The pinion in question drives a hollow aluminium mast up and down by slots cut in its face. It must push with 1280 N, and survive 1790 N when the motor stalls.

The slots repeat every 13.3 mm. Each is 19 across the mast and 8.5 along it at the mouth, with corners of radius 3.5. Their walls slope inward by 20°, and the mast's wall is 5 thick there. The shaft's axis lies 24.2 in front of the slotted face.

The shaft is 19.97 in diameter. Its 6 x 6 x 22 key stands 2.5 proud, centred 6 from the mast's middle plane toward the gearbox. Side plates stand 33 from that plane on both sides. Water, grit and no regular grease are to be expected. The pinion must come off the shaft with hand tools. Yearly need: ten.

Walls at 20° act as a rack, so involute teeth of 20° roll on them. The pitch of 13.3 means a module of 4.23. Twelve teeth give a pitch radius of 25.4, which puts the pitch line 1.2 under the mast's face.

The face is 12 wide, which is the straight part of a 19 mm slot between its corner radii. The teeth are shifted outward by 0.3 module, which thickens their roots, and a root radius of 2.1 eases the stress there. At stall that stress is about 1790 / (12 × 4.23 × 0.3) = 120 MPa. The tips pass through the wall by 1.7 into the hollow.

A hub of 34, 12 long, extends toward the gearbox, so that the bore covers the whole key. An M5 set screw in it presses on the key, and one hex key frees the pinion.

Stainless 420 is turned, its teeth are milled, and it is broached, hardened and then ground in the bore. It resists the grit and the wet.

CAD program (FreeCAD, mm):

```python
"""Feed pinion."""

import math
import FreeCAD as App
import Part
from FreeCAD import Vector

X = Vector(1, 0, 0)
Z = Vector(0, 0, 1)


def polar(radius, angle, z=0):
    return Vector(radius * math.cos(math.radians(angle)), radius * math.sin(math.radians(angle)), z)


LEAD_IN = 0.5
PINION_HUB = 34
SHAFT_D = 20
KEY_W = 6
KEYWAY_TO = 12.8
FEED_MODULE = 25.4 / 6
FEED_TEETH = 12
FEED_SHIFT = 0.3
FEED_BACKLASH = 0.25
FEED_ROOT_R, FEED_FACE, FEED_HUB_L = 2.1, 12, 12
FEED_SET_SCREW = Vector(PINION_HUB / 2, 0, (FEED_FACE + FEED_HUB_L) / 2)


def hole(d, depth, point, way=Z):
    """A hole with its mouth at the point, facing the way given."""
    return Part.makeCylinder(d / 2, depth, point, way * -1)


def countersink(d, mouth, point, way=Z):
    return Part.makeCone(mouth / 2, d / 2, (mouth - d) / 2, point, way * -1)


def sleeve(bore, d, z0, z1, edge=LEAD_IN):
    """Half section of a ring or pin with its ends broken."""
    r, big = bore / 2, d / 2
    points = [(r, z0), (big - edge, z0), (big, z0 + edge), (big, z1 - edge), (big - edge, z1), (r, z1), (r, z0)]
    return Part.Face(Part.makePolygon([Vector(x, 0, z) for x, z in points]))


def involute(base, r):
    """Degrees by which an involute has turned at radius r."""
    pressure = math.acos(min(base / r, 1))
    return math.degrees(math.tan(pressure) - pressure)


def arc(a, b, c):
    return Part.Arc(a, b, c).toShape()


def gear_outline(module, teeth, backlash, z, shift, root_r):
    """Involute teeth of 20 degrees, with one on +x and radial flanks rounded into the root."""
    pitch, pressure = module * teeth / 2, math.radians(20)
    base, tip, root = pitch * math.cos(pressure), pitch + (1 + shift) * module, pitch - (1.25 - shift) * module
    start, thickness = max(base, root), module * (math.pi / 2 + 2 * shift * math.tan(pressure)) - backlash

    def half(r):
        return math.degrees(thickness / 2 / pitch) + involute(base, pitch) - involute(base, r)

    def at(r, side, k, turn=0):
        return polar(r, 360 * k / teeth + side * (half(r) + turn), z)

    # The root fillets touch the radial flank at radius touch and the root circle at angle turn from it
    centre_r = root + root_r
    turn = math.degrees(math.asin(root_r / centre_r))
    touch = math.sqrt(centre_r ** 2 - root_r ** 2)

    def root_fillet(side, k):
        flank = at(touch, side, k)
        floor = at(root, side, k, turn)
        angle = 360 * k / teeth + side * (half(root) + turn)
        centre = polar(centre_r, angle, z)
        middle = (flank - centre) + (floor - centre)
        middle.normalize()
        return arc(floor, centre + middle * root_r, flank)

    edges = []
    for k in range(teeth):
        edges.append(root_fillet(-1, k))
        edges.append(Part.LineSegment(at(touch, -1, k), at(start, -1, k)).toShape())
        edges.append(arc(at(start, -1, k), at((start + tip) / 2, -1, k), at(tip, -1, k)))
        edges.append(arc(at(tip, -1, k), at(tip, 0, k), at(tip, 1, k)))
        edges.append(arc(at(tip, 1, k), at((start + tip) / 2, 1, k), at(start, 1, k)))
        edges.append(Part.LineSegment(at(start, 1, k), at(touch, 1, k)).toShape())
        edges.append(root_fillet(1, k))
        edges.append(arc(at(root, 1, k, turn), at(root, 0, k + 0.5), at(root, -1, k + 1, turn)))
    return Part.Face(Part.Wire(edges))


def keyed_bore(z0, z1):
    """The bore of a wheel on an output shaft."""
    return [
        hole(SHAFT_D, z1 - z0, Z * z1),
        countersink(SHAFT_D, SHAFT_D + 2 * LEAD_IN, Z * z1),
        countersink(SHAFT_D, SHAFT_D + 2 * LEAD_IN, Z * z0, Z * -1),
        Part.makeBox(KEYWAY_TO, KEY_W, z1 - z0, Vector(0, -KEY_W / 2, z0)),
    ]


rim = gear_outline(FEED_MODULE, FEED_TEETH, FEED_BACKLASH, -FEED_FACE / 2, FEED_SHIFT, FEED_ROOT_R)
part = rim.extrude(Z * FEED_FACE)
hub = sleeve(0, PINION_HUB, 0, FEED_FACE / 2 + FEED_HUB_L).revolve(Vector(0, 0, 0), Z, 360)
part = part.fuse(hub).removeSplitter()
for tool in keyed_bore(-FEED_FACE / 2, FEED_FACE / 2 + FEED_HUB_L):
    part = part.cut(tool)
part = part.cut(hole(5, (PINION_HUB - SHAFT_D) / 2, FEED_SET_SCREW, X))

result = part.removeSplitter()
Part.show(result)
```
